- Joins a robot's battery door to a hidden hinge inside the shell; one per robot, 1,000 a year.
- Datum: hinge axis, nearly upright; x rearward towards the door, y outward.
- Hinge pin 3 mm, held by two ears 91 mm apart.
- The door's inner seat is flat, from (32, 14.7) to (48, 16.2), and 80 mm high.
- The shell's wall covers everything forward of x 27. The edge of its opening is at x 27, between y 13 and y 14.6, and the arm must pass round it.
- The door opens by at least 100 degrees, so that the battery can slide out.
- Someone may push the open door too far: 20 N at its rear edge, 145 mm from the hinge.
- Indoors, dry.

A straight link from hinge to door would strike the opening's edge as soon as the door moved. The edge's farthest corner is 31 mm from the hinge, so I lead the arm round it on an arc centred on the hinge, 34.5 mm in inner radius. Whatever the angle, the arc keeps nearly 4 mm off that corner. A straight limb joins the arc's inner end to the hinge eye.

The section is the same all along, so it can be an extrusion, sawn to 90 mm between the ears. A year's need is some 90 m of profile, one short run. A simple die can't form a closed bore, though, so the eye has a 2 mm slot along its forward side, too narrow for the 3 mm pin to slip out. Folding sheet would need a rolled eye and a separate pad.

Limb, arc and pad are 3 mm thick. If the door is forced against the edge, 20 x 145 / 135 = 21 MPa bends the limb, which is little for 6063-T6. The pad offers the door 17 x 90 mm of flat face for adhesive, of which the door's seat covers 16 x 80 mm. The eye's 3.2 mm bore runs free on the pin.

CAD program (build123d, mm):

```python
"""Door arm."""

from build123d import *

DOOR_PAD = [(31, 14.6), (48, 16.2)]  # the arm's bonding face, from the hinge line
DOOR_HINGE_L = 90
CUT = Mode.SUBTRACT


def door_arm_section():
    """Gooseneck that carries the battery door round the edge of its opening"""
    (x0, y0), (x1, y1) = DOOR_PAD
    with BuildSketch() as section:
        Circle(4)
        Polygon((0, 0), (0, -37.5), (3, -37.5), (3, 0), align=None)
        SlotArc(CenterArc((0, 0), 36, -87.6, 112), 3)
        Polygon((x0 + 2, y0 - 3), (x1, y1 - 3), (x1, y1), (x0, y0), align=None)
        Polygon((2 * x0 - x1, 2 * y0 - y1), (x1, y1), (x1, 40), (2 * x0 - x1, 40), align=None, mode=CUT)
        Circle(1.6, mode=CUT)
        Rectangle(5, 2, align=(Align.MAX, Align.CENTER), mode=CUT)  # opens the eye for a simple die; the 3 mm pin can't pass
    return section.sketch


with BuildPart() as arm:
    extrude(door_arm_section(), amount=DOOR_HINGE_L / 2, both=True)

result = arm.part
```
